On the back of a pellet stove, a service opening gives access to the feed motor. Design its cover. It comes off only for repairs, and must keep fingers out of live and moving parts. It is exposed metal on a class I appliance, so it must be earthed through its fixings.

Positions are (x, z), from the stove's middle and the floor, on the rear panel's flat outer face.

- Opening: 150 × 190 mm, centred on (0, 290), in 1 mm steel.
- Threads: four M4 nuts in the panel, at x = ±85, z = 220 and 360. The screws have 8 mm heads with teeth that bite through paint.
- Air pipe: 50 mm outside, passing through at (34, 318). It may sit 0.5 mm off centre, and is pulled out after the cover is free.
- Keep clear: air slots above z = 409 and below z = 170; a reset button beyond x = 130.

One per stove, 3,000 a year.

A flat plate is enough here, since the four screws hold it against a flat panel and nothing loads it. It is 1 mm DC01, laser cut and powder coated, with no bends.

It measures 186 × 226 mm, so it laps the opening by 18 mm all round. The screws sit 10 mm outside the opening's side edges and 8 mm inside the plate's. The plate ends at z = 403 and z = 177, clear of the air slots.

The pipe passes through a 54 mm hole. That leaves 2 mm round it, or 1.5 mm at the tight side, so the cover slides off over the pipe, but no finger gets in.

The screw holes are 4.8 mm, which takes up small errors between four nuts and still leaves the 8 mm heads a rim to bite on. Their teeth cut through the coating and earth the plate.

The model, in CadQuery:

```python
"""Hatch. With this and the air pipe off, motor and auger come out while the stove stays on its flue.

x runs to the right as seen from the stove's front, y from the door's face to the rear, z up from the floor.
The rear panel's outer face is y = 487.
"""

import cadquery as cq

SKIN = 1
REAR_Y = 487
HATCH, HATCH_Z, HATCH_LAP = (150, 190), 290, 18
HATCH_SCREWS = [(s * 85, HATCH_Z + k * 70) for s in (-1, 1) for k in (-1, 1)]
CLEAR = 4.8
INLET_D = 50
INLET_AT = (34, 318)


def grown(size, by):
    return size[0] + 2 * by, size[1] + 2 * by


hatch = (
    cq.Workplane("XZ", origin=(0, REAR_Y, 0))
    .moveTo(0, HATCH_Z)
    .rect(*grown(HATCH, HATCH_LAP))
    .extrude(-SKIN)
    .edges("|Y")
    .fillet(5)
    .pushPoints([INLET_AT])
    .hole(INLET_D + 4)
    .pushPoints(HATCH_SCREWS)
    .hole(CLEAR)
)

result = hatch
```
